- Closes the undriven end of a belt conveyor's drive roller and carries it in a bearing.
- Datum z = 0: the roller's end face, plus outward.
- The roller's tube has a 64 mm bore, tapers to 69 mm outside, and ends at z = −3.
- The conveyor's side plate lies from z = 3 to 7.8, with a 24 mm seat.
- Flanged ball bearing: 15 x 24 x 5 mm, flange 26 x 1.1 mm on the roller's side, inner ring 17.9 mm outside. The inner ring turns, so it must be tight.
- Load about 150 N across the bearing, at some 110 rpm.
- Washed with hot water nightly: no water may get into the roller.
- 36 a year.

The end must seal the roller and run true with it, so disc and stub are turned from one piece of 304 bar. The disc is solid, and one weld round its rim closes the tube.

A 63.8 mm spigot, 10 mm long, centres it in the bore. A 3 mm rim at 69 mm matches the tube's outside and brings the roller to full length.

The stub is 15.01 mm, a light press in the bearing. Between them a shoulder, 17.5 mm across and 1.4 mm high, touches only the inner ring. It holds the standing flange off the turning face and leaves 0.5 mm between flange and side plate.

Past the bearing the stub tapers to 14 mm, which starts the press fit. Stress is no concern: 150 × 3.9 / 331 is under 2 MPa.

CAD program (FreeCAD, mm):

```python
"""Roller end."""

import FreeCAD as App
import Part
from FreeCAD import Vector

ROLLER_D = 70
STUB_BEARING = (15, 24, 5, 17.9, 26, 1.1)
STUB_D = STUB_BEARING[0] + 0.01
STUB_SHOULDER = (17.5, 1.4)
CROWN = 0.5
DRIVE_D = 14


def turned(*points):
    """Revolves corners (diameter, z) about Z; a third size chamfers that corner."""
    corners = []
    for k, (d, z, *edge) in enumerate(points):
        here = Vector(d / 2, 0, z)
        near = [Vector(p[0] / 2, 0, p[1]) for p in (points[k - 1], points[(k + 1) % len(points)])]
        corners += [here + (p - here).normalize() * edge[0] for p in near] if edge else [here]
    profile = Part.Face(Part.makePolygon(corners + corners[:1]))
    return profile.revolve(Vector(0, 0, 0), Vector(0, 0, 1), 360)


SHELL_WALL = 3


def roller_rim(d):
    """z = 0 is the roller's face."""
    spigot = d - 2 * SHELL_WALL - 0.2
    return [(spigot, -13, 0.8), (spigot, -3), (d - 2 * CROWN, -3), (d - 2 * CROWN, 0, 0.5)]


d = ROLLER_D

stub = [(STUB_D, 8), (DRIVE_D - 0.02, 9), (0, 9)]
end = turned((0, -13), *roller_rim(d), (STUB_SHOULDER[0], 0), STUB_SHOULDER, (STUB_D, STUB_SHOULDER[1]), *stub)

result = end
Part.show(result)
```
